Design the pivot for a drone arm that folds down by hand. It must also hold a spring stack pressed, so that friction keeps the arm where it is put.

Distances are from the arm's middle plane, along the pivot:
- knuckle to 7 mm each side, with plain plastic bushes of 6 mm bore that end at 8 mm;
- right: a 2.5 mm friction washer, then a lug from 9.5 to 14.5 mm, tapped M6, with a thin nut of 3.2 mm outside it;
- left: two nested disc springs on the knuckle, 16 x 8.2 mm, each 0.9 mm thick with 0.35 mm of rise, then a lug from 9.5 to 14.5 mm, bored 11 mm;
- spring force 1,350 N, reached at about half the rise and adjustable from the left.

Flight loads the knuckle with 1.5 kN across the pivot. Expect spray, rinsing and grit. Make 3,600 a year.

One stepped pin does both jobs. Its 10.96 mm journal turns in the left lug, and the shoulder under it presses the springs. An M6 thread in the right lug sets the force, and the thin nut locks it.

The shoulder stands 8.98 mm from the middle plane: 7 + 2 × 0.9 + 0.35, less 0.17 mm of squeeze. The 5.97 mm shank runs in the bushes. The thread starts 17.5 mm from the shoulder, clear of the bushes, and its 10.5 mm reach through lug and nut.

A step of 8 mm diameter, 0.6 mm long, under the shoulder guides the second spring. The left bush, 8 mm outside, centres only the spring on the knuckle; the bore of the other spans 8.08 to 8.98 mm, past the bush's end, and on a plain shank could sit (8.2 - 5.97) / 2 = 1.1 mm off centre. The step holds it to 0.1 mm. It stays 0.38 mm clear of the bush, and 0.2 mm if the springs are pressed flat. As the pin is screwed in, the second spring's rim must be held in line with the first until the step has entered; a 0.2 mm chamfer leads it in.

With supports 12 mm out and the load spread over the bushes, 1.5 kN bends the shank with about 6 N m: 6,000 / 20.9 mm³ = 290 MPa. The spring force adds 1,350 / 28 mm² = 48 MPa of tension. Stainless 420, hardened to 45 HRC, carries that easily and resists wear from grit. The pin is turned, then shank and journal are ground after hardening. A 4 mm hexagon socket, 3.5 mm deep, in the journal's end takes the key.

The model, in CadQuery:

```python
"""Hinge pin. z = 0 on its shoulder, 8.98 left of the arm's middle plane; +z points left, out through the journal."""

import math
import cadquery as cq


def tan(degrees):
    return math.tan(math.radians(degrees))


HINGE_D = 6
JOURNAL_D = 11
PIN_R, PIN_L, PIN_THREAD, JOURNAL_R, JOURNAL_L, PIN_KEY = HINGE_D / 2 - 0.015, 28, 10.5, JOURNAL_D / 2 - 0.02, 7, (4, 3.5)  # PIN_KEY: hexagon socket
GUIDE_R, GUIDE_L = 4, 0.6  # a step under the shoulder centres the second spring, whose bore is 8.2
HINGE_PIN = [
    (0, JOURNAL_L), (JOURNAL_R - 0.5, JOURNAL_L), (JOURNAL_R, JOURNAL_L - 0.5), (JOURNAL_R, 0),
    (GUIDE_R, 0), (GUIDE_R, 0.2 - GUIDE_L), (GUIDE_R - 0.2, -GUIDE_L), (PIN_R, -GUIDE_L), (PIN_R, PIN_THREAD - PIN_L),
    (HINGE_D / 2, PIN_THREAD - PIN_L), (HINGE_D / 2, 0.7 - PIN_L), (HINGE_D / 2 - 0.7, -PIN_L), (0, -PIN_L),
]  # M6 at its tip
PILOT_R, PILOT_FLOOR = PIN_KEY[0] / 2, JOURNAL_L - PIN_KEY[1] - 0.5
PIN_PILOT = [
    (0, JOURNAL_L + 1), (PILOT_R, JOURNAL_L + 1), (PILOT_R, PILOT_FLOOR), (0, PILOT_FLOOR - PILOT_R / tan(59)),
]


def turned(profile):
    """The solid of a half section (radius, z) about Z."""
    return cq.Workplane("XZ").polyline(profile).close().revolve(360, (0, 0), (0, 1))


socket = (
    cq.Workplane("XY", origin=(0, 0, JOURNAL_L))
    .polygon(6, (PIN_KEY[0] + 0.04) / math.cos(math.radians(30)))
    .extrude(-PIN_KEY[1])
)

result = turned(HINGE_PIN).cut(turned(PIN_PILOT)).cut(socket)
```
